The crown sets the hands of a small splash-proof watch. Distances are along the stem, from the case's outer wall, outward positive.

- The case has a 2.2 mm hole through a wall 2.0 mm thick.
- The stem is steel with a 0.9 x 0.225 mm thread, and is cut to length to suit. The crown must stay on it for good.
- The crown works in two positions 0.5 mm apart. A fingernail pulls it out; then it is turned between finger and thumb.
- A rubber ring, 1.4 mm bore and 0.45 mm cord, must seal against the hole in both positions.
- To avoid catching on clothing, it stands out no more than 3 mm when pushed in.
- Wet hands, daily wiping. 100,000 a year.

Sealing in both positions calls for a pipe that stays inside the hole. This one is 2.1 mm across and 1.9 mm long. The ring's groove is centred 1.25 mm below the head, so with the head 0.15 mm off the case the ring sits 1.1 mm inside the wall, and 0.6 mm inside when pulled out. The groove's root is 1.5 mm across, which squeezes the cord by about 0.1 mm.

The head is 3.5 mm across and 2.1 mm long with a domed end, and stands out 2.25 mm. Its bevelled lower edge gives a fingernail a way under. Twenty-two flutes, 0.2 mm deep, give wet fingers a grip.

It is turned from brass rod that is already fluted, so no flutes have to be cut one by one, and then chromed. The blind hole is drilled 2.9 mm deep and threaded for 2.4 mm, which leaves the tap room at the end. Thread lock holds the crown on the stem.

The model, in CadQuery:

```python
"""Crown. z = 0 is the underside of the head, 0.15 mm outside the case's outer wall when pushed in; z points outward."""

import math

import cadquery as cq

STEM_D = 0.9
CROWN_D = 3.5
CROWN_L = 2.1
CROWN_DOME = 0.8
FLUTES, FLUTE_DEPTH = 22, 0.2
PIPE_D = 2.1
PIPE_L = 1.9
SEAL_ROOT = 1.5
SEAL_W = 0.7
SEAL_Z = -1.25
CROWN_THREAD_L, CROWN_DRILL_D, CROWN_DRILL_L = 2.4, 0.7, 2.9

r, band = CROWN_D / 2 + 0.05, CROWN_L - CROWN_DOME
dome_r = (r**2 + CROWN_DOME**2) / (2 * CROWN_DOME)
half_angle = math.asin(r / dome_r) / 2
dome_mid = (dome_r * math.sin(half_angle), CROWN_L - dome_r * (1 - math.cos(half_angle)))

flute = (
    cq.Workplane("XY")
    .polyline([(0, 0.04), (0, -0.04), (0.25, -0.2), (0.25, 0.2)])
    .close()
    .extrude(CROWN_L, both=True)
    .val()
)
flutes = (
    cq.Workplane("XY")
    .polarArray(CROWN_D / 2 - FLUTE_DEPTH, 0, 360, FLUTES)
    .eachpoint(lambda loc: flute.moved(loc))
)
seal_groove = (
    cq.Workplane("XY", origin=(0, 0, SEAL_Z))
    .circle(PIPE_D)
    .circle(SEAL_ROOT / 2)
    .extrude(SEAL_W / 2, both=True)
)
bottom = cq.Workplane("XY", origin=(0, 0, -PIPE_L))

crown = (
    cq.Workplane("XZ")
    .moveTo(0, CROWN_L)
    .lineTo(0, -PIPE_L)
    .lineTo(PIPE_D / 2 - 0.1, -PIPE_L)
    .lineTo(PIPE_D / 2, 0.1 - PIPE_L)
    .lineTo(PIPE_D / 2, 0)
    .lineTo(r - 0.25, 0)
    .lineTo(r, 0.25)
    .lineTo(r, band)
    .threePointArc(dome_mid, (0, CROWN_L))
    .close()
    .revolve(360, (0, 0), (0, 1))
    .intersect(cq.Workplane("XY").circle(CROWN_D / 2).extrude(CROWN_L, both=True))
    .cut(flutes)
    .cut(seal_groove)
    .cut(bottom.circle(CROWN_DRILL_D / 2).extrude(CROWN_DRILL_L))
    .cut(bottom.circle(STEM_D / 2).extrude(CROWN_THREAD_L))
)

result = crown
```
